- Needed: 10 a year, two per robot.
- The part is the upper abutment of a coil spring that presses a mobile robot's driven wheels to the floor.
- Datum: the spring's vertical axis.
- The spring is 29 mm across and pushes up from below.
- An M8 bolt stands on the axis, with its head below. It must be held against moving up as well as down, because it carries the end stops of the travel. A lock nut sits on top.
- The frame offers the flat underside of a 25 mm square steel tube, whose near side is 22.5 mm from the axis.
- Load: 154 N at rest, and up to 570 N upward when the suspension is at its stop.
- Indoors, near the floor.

This is a short cantilever, so a flat plate will do: 5 mm steel, laser-cut and welded under the frame tube. It reaches 42.5 mm from the spring's axis and so laps the tube by 20 of its 25 mm, leaving a 5 mm land for the weld at the far edge.

At the tube's near side the moment is 570 N × 22.5 mm = 12.8 N·m. A section of 40 × 5 mm has 167 mm³, which makes 77 MPa, a third of the yield stress. The 40 mm width also leaves 5.5 mm on each side of the spring.

The hole is tapped M8. In a plain hole the nut would stop the bolt only from dropping, and it could still be pushed up. The thread holds it both ways and the nut locks it. I tap it after welding, so that heat can't spoil the thread. The free corners have a 12 mm radius.

The part in build123d (millimetres):

```python
"""Spring plate."""

from build123d import *

TUBE = 25
SWING_T = 5
SPRING_X = 75
SPRING_PLATE_W = 40
SPRING_PLATE_END = 20
FOOT_BOLTS = 80
CUT = Mode.SUBTRACT
MAST_RAIL_FACE_X = (FOOT_BOLTS + TUBE) / 2
reach = SPRING_X - MAST_RAIL_FACE_X + TUBE - 5
hole_d = 8

with BuildPart() as plate:
    with BuildSketch() as plan:
        with Locations((0, SPRING_PLATE_END)):
            Rectangle(SPRING_PLATE_W, SPRING_PLATE_END + reach, align=(Align.CENTER, Align.MAX))
        fillet(plan.vertices().group_by(Axis.Y)[-1], 12)
        Circle(hole_d / 2, mode=CUT)
    extrude(amount=SWING_T)

result = plate.part
```
